Eight small caps hide the wheel screws of a desk robot, 2,400 a year, and a fingernail must be able to lift them out for repairs. Heights are from the level of the screw's head. There the wheel cover has a pocket 5.7 mm wide and 0.4 high, which narrows to a 4.7 mm hole at 0.9; from 1.2 upward the hole opens into a well 5.7 mm wide, which flares to 7.1 at the cover's face, at 2.5. The caps see no load but a knock when the robot tips over, and must not drop out as the wheel turns.

The cap has to pass a hole narrower than its own foot, again and again, so it is soft: silicone, coloured orange.

Its foot is 5.5 mm wide and 0.4 high, and slopes at 45 degrees to a 4.8 mm stem. The slope lies under the cover's narrowing and keeps the cap in, but lets it fold and slip out under a pull. The stem is 0.1 mm wider than the hole, so it doesn't rattle. Round the stem the well leaves 0.45 mm, and 1.15 at its mouth, for a fingernail, and the top stands 0.2 mm out of the cover's face with a broken edge.

It is compression moulded in one cavity under a flat lid. No width grows toward the top, so it comes straight out, and the flash lies at the foot, where the cover hides it.

CAD program (OpenSCAD, mm):

```openscad
// Stud. A soft cap, which a fingernail lifts out.
//
// z is the distance from the robot's middle plane: the level of the screw's head, where the foot rests, is z = 27.5.

$fn = 96;

edge = 0.3;  // broken edge at the top
stud_d = 4.8;
stud_top = 30.2;
stud_seat = 27.5;
stud_foot_d = 5.5;
stud_foot = 0.4;

r = stud_d / 2;
foot_r = stud_foot_d / 2;
foot_top = stud_seat + stud_foot;

module stud() {
    rotate_extrude()
        polygon([
            [0, stud_seat],
            [foot_r, stud_seat],
            [foot_r, foot_top],
            [r, foot_top + foot_r - r],
            [r, stud_top - edge],
            [r - edge, stud_top],
            [0, stud_top]
        ]);
}

stud();
```
